A robot reads code labels under racks with a camera that looks up through its inner hood. The opening above the camera also gives access to the electronics, so it needs a lid with a window.

- Hood: flat aluminium top, opening 192 x 140 mm. M4 threads lie under holes at 103.2 mm either side of the middle, on the long axis.
- When down, a steel frame hangs 5.4 mm above the hood's top. The lid must lift out through a 280 x 160 mm window in it.
- Camera on the middle axis: lens 24 mm below the lid's top, 90 degree view. A ring light 44 mm across surrounds it, shining up to 45 degrees outward.
- Window: clear disc, 124 mm diameter, 3 mm thick, fixed from below.
- Removed by a dealer with one key. 400 a year.

There are only 5.4 mm under the frame, so the lid is plain flat sheet: 1.52 mm 5052 aluminium, laser-cut and painted with the hood. With low button heads, 2.2 mm, it stands 3.7 mm high.

It measures 202 x 150 mm and so laps the opening by 5 mm all round. It passes the frame's window with 5 mm to spare at each long edge. The screws lie just outside that rectangle, so two rounded ears, 14 mm wide, reach out to them. Two screws are enough for a lid that carries nothing.

The hole for the window is 110 mm. The camera's view is only 48 mm across at this height, but the ring light's outer rays spread to about 90. The 124 mm disc then has a 7 mm ring for its glue.

CAD program (build123d, mm):

```python
"""Camera lid."""

from build123d import *

SIDES = (1, -1)
THIN = 1.52
WALL = 9.53
CLEAR = {3: 3.4, 4: 4.5, 5: 5.5, 6: 6.6, 8: 9}
HOOD_LID = (202, 150)
LID_EAR = 14
WALL_X = 108
WALL_MID = WALL_X - WALL / 2
CAMERA_HOLE = 110
ON_BASE = (Align.CENTER, Align.CENTER, Align.MIN)


def holes(points, d):
    with Locations(*points):
        Circle(d / 2, mode=Mode.SUBTRACT)


def rod(d, z0, z1, points=((0, 0),), mode=Mode.ADD):
    with Locations(*[(x, y, z0) for x, y in points]):
        Cylinder(d / 2, z1 - z0, align=ON_BASE, mode=mode)


def bore(d, z0, z1, points=((0, 0),)):
    rod(d, z0, z1, points, Mode.SUBTRACT)


def make_hood_lid():
    with BuildPart() as lid:
        with BuildSketch():
            RectangleRounded(*HOOD_LID, 8)
            SlotCenterToCenter(2 * WALL_MID, LID_EAR)
            holes([(s * WALL_MID, 0) for s in SIDES], CLEAR[4])
        extrude(amount=THIN)
    return lid.part


with BuildPart() as lid:
    add(make_hood_lid())
    bore(CAMERA_HOLE, 0, THIN)

result = lid.part
```
